This piece closes the rear end of an unmanned aeroplane's fuselage and carries its tailplane, 30 times a year. Datum is the axis of the tailplane's tube, 14 mm in diameter, which crosses the fuselage; x runs aft. A 5 mm pin crosses at x 66, z -1, and a 10 mm round socket for leads faces each side at x 32, z -3, fed from inside the fuselage. The shells end at x 82. Inside they are 58 mm wide to each side at x -20 and 51 mm at the end. The crown's inner face is at z 5 to 7, and the keel's rises from z -108 to -95. The hollow fin above ends in a thin rear edge that needs filling up to z 140. Landing upside down at 15 g, the 1.5 kg tail pulls upward with 220 N at its centre of gravity, at about x 80.

All the loads come in at the top and the rest only has to shut the hole, so the piece is solid above z -10 and a thin box below. The walls are just under 2 mm thick, and the end is 2 mm. Sintered PA12 makes that shape, with the fin's filled rear edge in one piece with it, and needs no mould at this number.

The bores are 14.2 and 5.2 mm, so tube and pin can be glued. The tube lies so high that its bore breaks out through the rounded crown on both sides of the fin. The upward pull acts behind the pin, though, and so lifts the pin and not the tube: 220 N x 80 / 66 is about 270 N on the pin, and the tube is pressed down with the difference of 50 N. Over the pin's bore the crown is 4.7 mm thick in the middle and runs out 26 mm to each side. The pin's glue takes 270 N on about 1,000 mm², which is 0.27 MPa on average. Should the tube itself be pulled upward, the fin's root, which bridges it, and its own glue hold it.

A pocket 14 mm long and 36 mm wide opens the sockets' bore to the hollow below, for the leads.

The part in CadQuery (millimetres):

```python
"""Tail block. Closes the fuselage's end and carries the tailplane's tube and pin.

Drawn from the aircraft's origin, x aft and z up: the brief's datum, the tube's axis, lies at x 2156, z 303."""

import math
import cadquery as cq

WALL = 2  # fuselage, cowls and covers
BOND = 0.15
DRAFT = 2.6  # of the half shells at their rim
HULL = [(116, 3, 207, 210, 213, 2, 2), (118, 17, 193, 210, 228, 2, 2), (125, 34, 178, 210, 246, 2, 2), (142, 53, 163, 210, 266, 2.1, 2.1),
        (180, 72, 150, 210, 288, 2.2, 2.2), (250, 87, 134, 210, 308, 2.3, 2.4), (340, 97, 124, 208, 322, 2.2, 2.5), (440, 103, 120, 206, 329, 2.2, 2.6),
        (560, 107, 116, 204, 331, 2.5, 2.7), (680, 109, 98, 202, 329, 4, 2.8), (800, 110, 90, 200, 324, 5, 2.8), (1020, 110, 90, 200, 313, 5, 3),
        (1290, 106, 95, 205, 303, 4.2, 3), (1600, 93, 123, 220, 303, 3.4, 2.7), (1900, 75, 161, 238, 306, 3.2, 2.6), (2260, 52, 209, 260, 312, 3.4, 2.6)]
FIN = [(278, 1648, 2204, 34, 0.7), (300, 1672, 2200, 25, 0.7), (320, 1702, 2197, 18, 0.7), (350, 1736, 2192, 16, 0.7), (443, 1833, 2176, 14, 0.7), (460, 1850, 2173, 13.5, 0.7)]
SHELL_TOP = 443
TAIL_END = 2238
TAIL_SET = 2.5  # nose down about its tube, against the high thrust line
TAIL_Z = 303
TAIL_TUBE = (14, 2, 600, 2156)  # diameter, wall, length, x
TAIL_PIN = (5, 130, 2222, 299)  # diameter, length, x, z
TAIL_LEAD = (2188, 299)
TAIL_LEAD_HOLE = 10


def cos(degrees):
    return math.cos(math.radians(degrees))


def tan(degrees):
    return math.tan(math.radians(degrees))


def block(x0, x1, y0, y1, z0, z1):
    return cq.Workplane("XY").box(x1 - x0, y1 - y0, z1 - z0, centered=False).translate((x0, y0, z0))


def smooth(points):
    return cq.Edge.makeSpline(points, parameters=list(range(len(points))))


def eased(rows, count):
    """Rows on curves that pass through the given ones and never overshoot them."""
    steps = [math.hypot(b[0] - a[0], max(abs(v - u) for u, v in zip(a[1:5], b[1:5]))) ** 0.6 for a, b in zip(rows, rows[1:])]
    rates = [[(v - u) / h for u, v in zip(a, b)] for a, b, h in zip(rows, rows[1:], steps)]
    slopes = [rates[0], *([2 * p * q / (p + q) if p * q > 0 else 0 for p, q in zip(a, b)] for a, b in zip(rates, rates[1:])), rates[-1]]
    out = []
    for i in range(count):
        s, k = i * sum(steps) / (count - 1), 0
        while k < len(steps) - 1 and s > steps[k]:
            s, k = s - steps[k], k + 1
        t, h = s / steps[k], steps[k]
        out.append([(1 + 2 * t) * (1 - t) ** 2 * a + t * (1 - t) ** 2 * h * p + t * t * (3 - 2 * t) * b + t * t * (t - 1) * h * q
                    for a, b, p, q in zip(rows[k], rows[k + 1], slopes[k], slopes[k + 1])])
    return out


def oval(row, less=0, draft=0, count=16):
    """The starboard half of a section across x, from keel to crown."""
    x, half, keel, mid, crown, below, above = row
    half, fine = half - less, []
    for k in range(201):
        c, s = math.cos(k * math.pi / 200), math.sin(k * math.pi / 200) * (0 < k < 200)
        n, high = (below, mid - keel - less) if c > 0 else (above, crown - mid - less)
        y = half * s ** (2 / n)
        fine.append(cq.Vector(x, y, mid - (high - y * tan(draft)) * math.copysign(abs(c) ** (2 / n), c)))
    run = [0]
    for a, b in zip(fine, fine[1:]):
        run.append(run[-1] + (b - a).Length)
    points, i = [fine[0]], 0
    for k in range(1, count):
        s = run[-1] * k / count
        while run[i + 1] <= s:
            i += 1
        points.append(fine[i] + (fine[i + 1] - fine[i]) * ((s - run[i]) / (run[i + 1] - run[i])))
    return [*points, fine[-1]]


def drop(row, less=0, sweep=0, count=24):
    """The starboard half of a streamlined section across z, from nose to tail."""
    z, front, back, half, taper = row
    front, back = front + less / cos(sweep), back - less
    shares = [(1 - math.cos(math.pi * k / count - 0.4 * math.sin(2 * math.pi * k / count))) / 2 for k in range(count + 1)]  # closest at nose and tail
    widths = [math.sqrt(u * (1 - u)) * (1 - taper * u) for u in shares]
    widest = max(math.sqrt(k * (100 - k)) / 100 * (1 - taper * k / 100) for k in range(101))
    return [cq.Vector(front + (back - front) * u, (half - less) * w / widest, z) for u, w in zip(shares, widths)]


def image(p):
    return cq.Vector(p.x, -p.y, p.z)


def grown(grid, by):
    """Each section across x moved out in its own plane, so that the surface moves by that much along its normal."""
    out = []
    for i, ring in enumerate(grid):
        before, after = grid[max(i - 1, 0)], grid[min(i + 1, len(grid) - 1)]
        wide, moved = [image(ring[1]), *ring, image(ring[-2])], []
        for j, point in enumerate(ring):
            along = wide[j + 2] - wide[j]
            flat, normal = along.cross(cq.Vector(1, 0, 0)).normalized(), along.cross(after[j] - before[j]).normalized()
            moved.append(point + flat * (by / max(abs(normal.dot(flat)), 0.3)))
        out.append(moved)
    return out


def lofted(grid):
    """The whole body through half sections."""
    wires = [cq.Wire.assembleEdges([smooth(ring), smooth([image(p) for p in ring[::-1]])]) for ring in grid]
    return cq.Workplane(obj=cq.Solid.makeLoft(wires))


def hull(out):
    """The fuselage's body. out: how far its surface lies outside the shell's inner face."""
    return lofted(grown([oval(row, WALL, DRAFT) for row in eased(HULL[2:], 40)], out))


TAIL_FRAME = cq.Location((TAIL_TUBE[3], 0, TAIL_Z), (0, 1, 0), -TAIL_SET) * cq.Location((-TAIL_TUBE[3], 0, -TAIL_Z))
TAIL_HOLES = [(TAIL_FRAME * cq.Location((x, 0, z))).toTuple()[0][::2] for x, z in ((TAIL_TUBE[3], TAIL_Z), TAIL_LEAD, TAIL_PIN[2:])]

x = TAIL_TUBE[3]
fin = lofted([drop(row, WALL + BOND, 46) for row in eased(FIN, 10)])
trailing = (
    cq.Workplane("XZ")
    .polyline([(FIN[2][2] - 20, 319), (TAIL_END, 319), (TAIL_END, SHELL_TOP), (FIN[4][2] - 20, SHELL_TOP)])
    .close()
    .extrude(200, both=True)
)

tail = (
    hull(-BOND).intersect(block(x - 20, TAIL_END, -80, 80, 150, 320))
    .union(fin.intersect(block(x - 20, TAIL_END, -80, 80, 295, 320)))
    .cut(hull(-2).intersect(block(x - 21, TAIL_END - 2, -80, 80, 150, 293)))
    .union(fin.intersect(trailing))  # fills the fin's trailing edge
)
for (at, z), d in zip(TAIL_HOLES, (TAIL_TUBE[0] + 0.2, TAIL_LEAD_HOLE, TAIL_PIN[0] + 0.2)):
    tail = tail.cut(cq.Workplane("XZ").center(at, z).circle(d / 2).extrude(80, both=True))
tail = tail.cut(block(TAIL_LEAD[0] - 7, TAIL_LEAD[0] + 7, -18, 18, 280, TAIL_LEAD[1] + 2))

result = tail
```
